Four leads, each 1.2 mm thick and lying side by side, leave a small servo through a notch in its 1 mm end wall, and this part has to keep dust out there and stop a tug from reaching the solder joints. With the origin on the wall's outer face at the notch's lower edge, the notch is 6.4 mm wide and 3.8 mm high, closed below by a flat cover once the part is in, and the leads' centres lie 2.0 mm up; inside, a circuit board begins 4.6 mm behind the outer face. The leads flex when users route them, and 100,000 pieces are needed each year.

Grip can come from the case itself, which saves a separate clamp. A soft thermoplastic elastomer lets the notch do the work: the neck is 6.9 × 4.3 mm, 0.25 mm larger a side than the notch, so closing the cover shrinks its section by 18% onto the leads. The slot is only 1.0 mm high for 1.2 mm leads, and therefore grips along its whole length. What pull it holds must be tested.

A rim 0.8 mm thick behind the wall, wider and taller than the notch, keeps the part from being drawn out. Outside, a boot 3.5 mm long tapers by 10 degrees a side, so the leads bend gradually, and its broad foot covers the notch's edges.

It is injection moulded, parted through the slot, with a slide that forms the slot.

CAD program (build123d, mm):

```python
"""Grommet."""

from functools import cache
from build123d import *

FIT = 0.1  # the wall's play between boot and rim
Z_LOW_SEAM = 2.8
WALL = 1.0
LIP_H = 0.6
BOARD_T = 0.8
Z_BOARD = Z_LOW_SEAM + LIP_H
Z_MOTOR = Z_BOARD + BOARD_T
WIRE_D = 1.2
Z_WIRE = Z_MOTOR + WIRE_D / 2
CABLE_NOTCH, GROMMET_RIM, BOOT_L, BOOT_TAPER = (6.4, 3.8), 0.8, 3.5, 10
LEAD_SLOT = (4 * WIRE_D, WIRE_D - 0.2)  # it grips the leads all along
SQUEEZE = 0.25  # a side: the notch closes the grommet's neck on the leads by a fifth


@cache
def make_grommet():
    """x = 0 is the outside of the case wall and z = 0 the seam"""
    width, height = CABLE_NOTCH
    wall = WALL + FIT
    with BuildPart() as grommet:
        with Locations((0, 0, height / 2)):
            Box(wall, width + 2 * SQUEEZE, height + 2 * SQUEEZE, align=(Align.MIN, Align.CENTER, Align.CENTER))
        with Locations((wall, 0, 0)):
            Box(GROMMET_RIM, width + 2 * GROMMET_RIM, height + GROMMET_RIM, align=(Align.MIN, Align.CENTER, Align.MIN))
        with BuildSketch(Plane((0, 0, Z_WIRE - Z_LOW_SEAM), x_dir=(0, 1, 0), z_dir=(-1, 0, 0))):
            RectangleRounded(width + 2 * GROMMET_RIM, height + 1.5 * GROMMET_RIM, 1.5)
        extrude(amount=BOOT_L, taper=BOOT_TAPER)
        with BuildSketch(Plane((0, 0, Z_WIRE - Z_LOW_SEAM), x_dir=(0, 1, 0), z_dir=(1, 0, 0))):
            SlotOverall(*LEAD_SLOT)
        extrude(amount=BOOT_L, both=True, mode=Mode.SUBTRACT)
    return grommet.part


result = make_grommet()
```
